- Needed: 120 a year, to hold an upright round post beside a slotted rail on a robot's take-out tool.
- Datum: the post's axis, at the level of the rail's top face. x runs along the rail, y from the post toward the rail.
- Post: 15.96 mm diameter. It must slide and turn when one screw is slackened, and hold when it is tightened. A key reaches that screw from the -x side only.
- Rail: a slot nut with two M4 threads, 8.6 mm apart along x. The distance from post to nut must be settable from 22 to 67 mm.
- The nut's screws are 14 mm long with 7.6 mm washers, 0.8 mm thick, and should reach about 5 mm below the rail's face.
- Neighbours may stand 25 mm away, centre to centre.
- Load: 10 N sideways on the post, 150 mm above the clamp.

The two screws and their 45 mm of travel shape this piece: two parallel slots, 4.3 mm wide, from y = 20 to 69 mm. The base under them is 8 mm thick, so a 14 mm screw with its washer reaches 5.2 mm into the rail. Two washers side by side need 16.2 mm. The channel is 16.6 mm wide, which leaves a 1.7 mm rib along each edge of a 20 mm body.

The post sits in a reamed 16 mm eye, 16 mm high. A 1.5 mm slit runs from it to the nose, and an M4 screw 11.5 mm from the axis draws it shut. Its head lies on -x, with a clearance hole in that lug and the thread in the other.

The load bends the base with about 1.7 Nm. Beside the slots 11.4 x 8 mm remains, so the stress is 14 MPa even without the ribs. I mill it from 6061-T6; 120 a year don't pay for a die.

The model, in build123d:

```python
"""Left clamp."""

from math import radians, tan
from typing import NamedTuple
from build123d import *

G18, G18_PITCH, G18_DRILL = 9.728, 0.907, 8.8  # ISO 228 G1/8
PITCH = {3: 0.5, 4: 0.7, 5: 0.8, 6: 1.0, G18: G18_PITCH}
CLEAR = {3: 3.4, 4: 4.5, 5: 5.5, 6: 6.6}
BORE = 16
SLIT = 1.5
CLAMP_WIDTH, CLAMP_HEIGHT, CLAMP_BASE = 20, 16, 8
CLAMP_NOSE, CLAMP_EYE, CLAMP_TAIL, CLAMP_PINCH = 16, 11, 74, 11.5  # from the post's axis
CLAMP_CHANNEL, CLAMP_CHANNEL_ROUND, CLAMP_RIB_END = 16.6, 4.5, 9
CLAMP_SLOT, CLAMP_SLOT_X, CLAMP_SLOT_Y = 4.3, 4.3, (20, 69)
X = Vector(1, 0, 0)
Z = Vector(0, 0, 1)
CUT = Mode.SUBTRACT


class Drilled(NamedTuple):
    """A hole from a point on a face. kind: drill (pointed), flat, or ream or tap (over `length`)."""

    at: tuple
    along: Vector
    d: float
    depth: float
    kind: str = "drill"
    length: float = 0
    lead: float = 0
    pitch: float = 0
    point: float = 140

    @property
    def step(self):
        return self.pitch or PITCH[self.d]

    @property
    def pilot(self):
        if self.kind == "tap":
            return G18_DRILL if self.d == G18 else round(self.d - self.step, 2)
        return round(20 * (self.d - {"ream": 0.1 if self.d < 4 else 0.2}.get(self.kind, 0))) / 20


def tapped(at, along, d, length, depth=None, pitch=0, lead=0.0):
    return Drilled(at, along, d, depth or length, "tap", length, lead, pitch)


def reamed(at, along, d, length, depth=None, lead=0.0):
    return Drilled(at, along, d, depth or length, "ream", length, lead)


def outline(points, plane=Plane.XY):
    """A closed sketch through points (u, v), or (u, v, radius) where the corner is round."""
    with BuildSketch(plane) as sketch:
        with BuildLine():
            Polyline(*[p[:2] for p in points], close=True)
        make_face()
        for u, v, radius in (p for p in points if len(p) == 3):
            fillet(sketch.vertices().sort_by_distance((u, v, 0))[0], radius)
    return sketch.sketch


def turn(points, at=(0, 0, 0), along=Z, mode=Mode.ADD):
    """Revolves a half section (radius, height) about an axis."""
    seat = Plane(at, z_dir=along)
    revolve(outline(points, Plane(origin=at, x_dir=seat.x_dir, z_dir=-seat.y_dir)), Axis(at, along), mode=mode)


def drill(holes):
    for h in holes:
        r, core = h.d / 2, h.pilot / 2
        mouth = [(0, 0), (r + h.lead, 0), (r, h.lead)] if h.lead else [(0, 0), (r, 0)]
        wall = [(r, h.length), (core, h.length), (core, h.depth)] if 0 < h.length < h.depth else [(r, h.depth)]
        point = 0 if h.kind == "flat" or h.length == h.depth else core / tan(radians(h.point / 2))
        turn(mouth + wall + [(0, h.depth + point)], h.at, h.along, CUT)


def clamp_holes(hand):
    """The eye, and the pinch screw, whose head lies on the side `hand`."""
    lug = (CLAMP_WIDTH - SLIT) / 2
    return [
        reamed((0, 0, CLAMP_HEIGHT), -Z, BORE, CLAMP_HEIGHT, lead=0.5),
        Drilled((hand * CLAMP_WIDTH / 2, -CLAMP_PINCH, CLAMP_HEIGHT / 2), -hand * X, CLEAR[4], lug, "flat"),
        tapped((hand * CLAMP_WIDTH / 2, -CLAMP_PINCH, CLAMP_HEIGHT / 2), -hand * X, 4, CLAMP_WIDTH),
    ]


hand = -1

with BuildPart() as clamp:
    side = [(-CLAMP_NOSE, 0), (CLAMP_TAIL, 0), (CLAMP_TAIL, CLAMP_RIB_END), (CLAMP_EYE, CLAMP_HEIGHT), (-CLAMP_NOSE, CLAMP_HEIGHT)]
    extrude(outline(side, Plane.YZ), CLAMP_WIDTH / 2, both=True)
    with BuildSketch(Plane.XY.offset(CLAMP_BASE)):  # the channel between the ribs
        with Locations((0, CLAMP_EYE)):
            RectangleRounded(CLAMP_CHANNEL, 2 * CLAMP_TAIL, CLAMP_CHANNEL_ROUND, align=(Align.CENTER, Align.MIN))
    extrude(amount=CLAMP_HEIGHT, mode=CUT)
    with BuildSketch():
        with Locations(*[(sx * CLAMP_SLOT_X, sum(CLAMP_SLOT_Y) / 2) for sx in (-1, 1)]):
            SlotOverall(CLAMP_SLOT_Y[1] - CLAMP_SLOT_Y[0], CLAMP_SLOT, rotation=90)
        Rectangle(SLIT, CLAMP_NOSE, align=(Align.CENTER, Align.MAX))
    extrude(amount=CLAMP_HEIGHT, mode=CUT)
    drill(clamp_holes(hand))

result = clamp.part
```
